Design the plate that a monitor is screwed to, and that turns with it between landscape and portrait. The datum is the screen's back, on the turning axis.

- **Screens:** VESA squares of 75 and 100 mm, M4 screws, up to 12 kg with the centre of gravity 30 mm in front. The smallest is 200 mm high and must hide the plate.
- **Pivot:** runs on two flanged plastic washers, 36 mm across and 1.5 mm thick, one on each side of a 3 mm floor. Their sleeves need a 19.5 mm bore. The rear washer's seat is 12.5 mm from the screen.
- **Screen side of the floor:** the washer, a 2.5 mm steel ring and a 4.9 mm bolt head must stay clear of the screen. The bolt pulls with 2.6 kN.
- **Stop:** an M6 screw, 37 mm from the axis, with its head seated 12 mm from the screen, meets a lug on the fixed side.

Dry rooms, 20,000 a year.

Both hole squares lie on the same diagonals, so four arms in an X reach all eight holes. The arms end 83.5 mm from the axis, which a 200 mm high screen hides.

The plate is die-cast in A380 aluminium and powder coated. It is 12.5 mm high at the pivot, and the arms thin out towards their tips, where the bending moment falls. The side facing the screen is hollow, with walls of about 3.5 to 4 mm and a rib along each arm. The wall thins to about 2 mm at the step round the arms' rear edge, and to 1.8 mm round the screw recesses. A disc 103 mm across and 2.5 mm thick ties the arms together.

The screen's holes are cored at 5 mm. A core without draft sticks in the casting, so they have 3° of draft, which opens them to 5.3 mm at the screen. From behind, each has an 8.5 mm recess that leaves 3 mm under the screw's head, so short M4 screws reach.

The pivot's recess is 9.5 mm deep. Washer, ring and bolt head add up to 8.9, so the head stays 0.6 mm off the screen.

Only the 19.5 mm bore and the M6 thread, in a boss 12 mm high, are cut after casting.

The model, in FreeCAD:

```python
"""Screen plate."""

import math

import FreeCAD as App
import Part
from FreeCAD import Vector

pivot_washer_d = 36
sleeve_d = 19.5
pivot_floor = 3
recess_d = 37
vesa, vesa_hole, vesa_seat_d, vesa_seat_h = (75, 100), 5, 8.5, 3  # VESA MIS-D 75 and 100, for M4 screws
plate_h, crown_r, plate_r, web_d, web_t, plate_wall = 12.5, 460, 83.5, 103, 2.5, 3.5
arm_tip_w, arm_notch, ledge_w, ledge_h = 23, 28, 2.5, 2
stop_r, stop_boss_d, stop_boss_h = 37, 16, 12


def slope(degrees):
    return math.tan(math.radians(degrees))


def cored(d, depth, draft, floor=(0, 0, 0), direction=(0, 0, 1)):
    """A cored hole, d across at its floor."""
    return Part.makeCone(
        d / 2, d / 2 + depth * slope(draft), depth, Vector(*floor), Vector(*direction)
    )


def four_arms(arm, z):
    """A closed wire at height z, with an arm drawn along x repeated on the four diagonals.

    Each step of the arm is the end of a line, or the middle and the end of an arc.
    """
    steps = []
    for angle in (45, 135, 225, 315):
        turn = App.Rotation(Vector(0, 0, 1), angle)
        steps += [[turn.multVec(Vector(x, y, 0)) + Vector(0, 0, z) for x, y in step] for step in arm]
    edges = []
    start = steps[-1][-1]
    for step in steps:
        if len(step) == 1:
            edges.append(Part.LineSegment(start, step[0]).toShape())
        else:
            edges.append(Part.Arc(start, step[0], step[1]).toShape())
        start = step[-1]
    return Part.Wire(edges)


def cross_outline(inset, shrink, z):
    """The outline of the four arms, drawn in by inset, then shrunk by the draft."""
    root, tip = arm_notch / math.sqrt(2) - inset, arm_tip_w / 2 - inset
    end_r, root_fillet, tip_fillet = plate_r - inset, 4 + inset, 6 - inset

    # the arm's side, by its direction, its outward normal and its distance from the centre
    angle = math.atan2(root - tip, plate_r - root)
    along = Vector(math.cos(angle), -math.sin(angle), 0)
    normal = Vector(math.sin(angle), math.cos(angle), 0)
    side = root * (normal.x + normal.y)

    # the fillet at the tip
    reach = math.sqrt((end_r - tip_fillet) ** 2 - (side - tip_fillet) ** 2)
    center = normal * (side - tip_fillet) + along * reach
    outward = center * (1 / center.Length)
    middle = normal + outward
    middle = middle * (1 / middle.Length)
    r = tip_fillet - shrink
    tip_side, tip_mid, tip_end = center + normal * r, center + middle * r, center + outward * r

    # the fillet at the root
    k = root + root_fillet / (normal.x + normal.y)
    r = root_fillet + shrink
    root_side = Vector(k, k, 0) - normal * r
    root_mid = k - r / math.sqrt(2)

    arm = [
        [(tip_side.x, -tip_side.y)],
        [(tip_mid.x, -tip_mid.y), (tip_end.x, -tip_end.y)],
        [(end_r - shrink, 0), (tip_end.x, tip_end.y)],
        [(tip_mid.x, tip_mid.y), (tip_side.x, tip_side.y)],
        [(root_side.x, root_side.y)],
        [(root_mid, root_mid), (root_side.y, root_side.x)],
    ]
    return four_arms(arm, z)


def plate_cross(inset, drop, edge_r=0):
    """The screen plate's four arms, drawn in by inset, under its crown lowered by drop."""
    flat, height = pivot_washer_d / 2, plate_h - drop
    arms = Part.makeLoft(
        [cross_outline(inset, 0, 0), cross_outline(inset, height * slope(6), height)], True, True
    )
    crown_z = height - math.sqrt(crown_r ** 2 - flat ** 2)
    # the sphere lies on its side, with its seam at the bottom
    crown = Part.makeSphere(crown_r).rotated(Vector(0, 0, 0), Vector(0, 1, 0), 90)
    cross = arms.common(crown.translated(Vector(0, 0, crown_z)))
    if edge_r:
        top = [face for face in cross.Faces if isinstance(face.Surface, Part.Sphere)][0]
        cross = cross.makeFillet(edge_r, top.OuterWire.Edges)
    return cross


def ribs_outline(grow, z):
    """The outline of the ribs and bosses, grown by the draft."""
    half = 1 + grow
    hub_r = recess_d / 2 + plate_wall + grow
    boss_r = vesa_seat_d / 2 + 1.5 + grow
    end = plate_r + grow
    hub_x = math.sqrt(hub_r ** 2 - half ** 2)
    boss_x = math.sqrt(boss_r ** 2 - half ** 2)
    bosses = [pitch / math.sqrt(2) for pitch in vesa]

    arm = []
    for x in bosses:
        arm += [[(x - boss_x, -half)], [(x, -boss_r), (x + boss_x, -half)]]
    arm += [[(end, -half)], [(end, half)]]
    for x in reversed(bosses):
        arm += [[(x + boss_x, half)], [(x, boss_r), (x - boss_x, half)]]
    arm += [[(hub_x, half)], [(hub_r / math.sqrt(2), hub_r / math.sqrt(2)), (half, hub_x)]]
    return four_arms(arm, z)


def screen_plate_casting():
    """The face that the screen lies on is z = 0."""
    holes = [
        (x, y)
        for pitch in vesa
        for x in (-pitch / 2, pitch / 2)
        for y in (-pitch / 2, pitch / 2)
    ]
    floor = plate_h - pivot_floor

    # the room between ribs and bosses
    ribs = ribs_outline(0, 0)
    ribs_top = ribs_outline(plate_h * slope(5), plate_h)
    hollow = plate_cross(plate_wall + 0.5, plate_wall).cut(Part.makeLoft([ribs, ribs_top], True))

    stop_boss = Part.makeCone(
        stop_boss_d / 2, stop_boss_d / 2 - 0.6, stop_boss_h, Vector(0, -stop_r, 0)
    )
    web = Part.makeCone(web_d / 2, web_d / 2 - 0.2, web_t)
    web = web.makeFillet(1, [edge for edge in web.Edges if edge.BoundBox.ZMin > web_t / 2])
    casting = (
        web
        .fuse(plate_cross(0, ledge_h, 1))
        .fuse(plate_cross(ledge_w, 0, 1.2))
        .fuse(stop_boss)
        .removeSplitter()
        .cut(cored(3.6, stop_boss_h, 3, (0, -stop_r, 0)))
        .cut(hollow)
    )
    for x, y in holes:
        casting = casting.cut(cored(vesa_seat_d, plate_h, 4, (x, y, vesa_seat_h)))
        # the screw's hole opens towards the screen, where its core draws out
        casting = casting.cut(cored(vesa_hole, vesa_seat_h, 3, (x, y, vesa_seat_h), (0, 0, -1)))
    return (
        casting
        .cut(cored(sleeve_d - 1.2, pivot_floor, 5, (0, 0, floor)))
        .cut(cored(recess_d, floor, 3.5, (0, 0, floor), (0, 0, -1)))
    )


result = (
    screen_plate_casting()
    .cut(Part.makeCylinder(sleeve_d / 2, plate_h))
    .cut(Part.makeCylinder(6 / 2, plate_h, Vector(0, -stop_r, 0)))
    .removeSplitter()
)
Part.show(result)
```
